The rover's body has a large opening in each 2 mm sheet side wall. Its lower edge needs a stiffener, one for each side, so 2 a year.

The datum is the sill line, at the middle of the opening. The opening is 640 mm long, and the stiffener must fit between its ends. The wall's skin stops 6 mm below the sill line; a removable cover will later sit in that step, so it needs a flat seat behind it. The skin has nine 4.1 mm rivet holes at 68 mm pitch, centred, 14 mm below the line.

A technician who reaches into the bay may lean on the sill with 100 N at mid-length. There must be no sharp upright edge under the arm.

A stock 25 x 25 x 2 angle does both jobs. Its upright leg lies behind the skin and shows 6 mm above it, which is the cover's seat. Its level leg points into the body at the sill line, so an arm rests on a flat and not on an edge.

If the skin only keeps it from bending sideways, over 640 mm it sees 100 x 640 / 4 = 16 N·m. Its section modulus is about 320 mm³, so that is 50 MPa and a sag of some 1.4 mm, comfortable for 6063-T6.

It is sawn to 639 mm, which leaves 1 mm in the opening, and drilled in a jig with nine 4.1 mm holes to match the wall. The level leg has no holes.

The part in CadQuery (millimetres):

```python
"""Sill rail."""

import cadquery as cq

SHEET = 2
WINDOW_X = (-394, 246)
ANGLE = 25                                               # 25 x 25 x 2 frame angle
RIVET_PITCH = 68

WINDOW_L = WINDOW_X[1] - WINDOW_X[0]
LEG_HOLE = 14                                        # from an angle's corner to its holes


def frame_angle(length, rivets):
    return (
        cq.Workplane("YZ")
        .polyline([(0, 0), (0, -ANGLE), (SHEET, -ANGLE), (SHEET, -SHEET), (ANGLE, -SHEET), (ANGLE, 0)])
        .close()
        .extrude(length / 2, both=True)
        .copyWorkplane(cq.Workplane("XZ", origin=(0, 0, -LEG_HOLE)))
        .rarray(RIVET_PITCH, 1, rivets, 1)
        .circle(4.1 / 2)
        .cutBlind(-SHEET)
    )


def make_sill_rail():
    return frame_angle(WINDOW_L - 1, 9)


result = make_sill_rail()
```
